Two of these hold a battery pack down in a mobile robot. Each crosses the pack from side to side.

Datum: the pack's centre, at the level of the tray it stands on; y across the robot.

- The pack is 210 mm wide and 120 mm high, with 3 mm radii on its top edges, and weighs 11 kg.
- A foam cushion under it, 5 mm when free, should end at 3.5 mm.
- M6 studs stand at y = ±122. The tray ends at y = ±131.
- The straps' centres are at x = ±60. A connector ledge on the pack's side and a sunk handle fill the middle, out to x = ±35.
- Slopes of 30 degrees in any direction, and kerbs.
- Removed with a spanner whenever the pack is changed. 120 a year.

The strap sets the squeeze by its shape. Its underside stands 3.5 + 120 = 123.5 mm above the tray, so tightening the nuts until the feet touch brings the cushion to its height and no further.

I use 2.5 mm S235, laser-cut, with four bends: the feet first, then the legs. Steel stands repeated clamping at the feet, and zinc protects it.

The legs are 211 mm apart inside. That leaves 0.5 mm a side, so they also keep the pack from sliding across the robot. The inside bend radius of 2.5 mm follows the pack's rounded edge.

At 40 mm wide, each strap stays 5 mm clear of ledge and handle. The feet run out to y = ±131, with 6.6 mm holes for the studs.

CAD program (build123d, mm):

```python
"""Battery strap. Presses the pack into its cushion.

Here x = 0 is the strap's own middle, which stands 60 mm from the pack's centre; z = 0 is the tray's top.
"""

from build123d import *

M6_HOLE = 6.6
SHEET, BEND_R = 2.5, 2.5
BATTERY_W = 210
BATTERY_H = 120
CUSHION_GAP = 3.5
TRAY_W = BATTERY_W + 52
STRAP_W = 40
STRAP_STUD_S = BATTERY_W / 2 + 17
STRAP_IN, STRAP_H = BATTERY_W + 1, CUSHION_GAP + BATTERY_H + SHEET


def folded(plane, corners, thickness=SHEET, radius=BEND_R):
    """The section of a bent sheet, from the corners of its middle line."""
    with BuildSketch(plane) as sketch:
        with BuildLine():
            FilletPolyline(*corners, radius=radius + thickness / 2)
        trace(line_width=thickness)
    return sketch.sketch


STRAP_SECTION = [(side * y, z) for side in (-1, 1) for y, z in
                 [(TRAY_W / 2, SHEET / 2), ((STRAP_IN + SHEET) / 2, SHEET / 2),
                  ((STRAP_IN + SHEET) / 2, STRAP_H - SHEET / 2)][::-side]]

with BuildPart() as strap:
    extrude(folded(Plane.YZ, STRAP_SECTION), STRAP_W / 2, both=True)
    with GridLocations(0, 2 * STRAP_STUD_S, 1, 2):
        Hole(M6_HOLE / 2)

result = strap.part
```
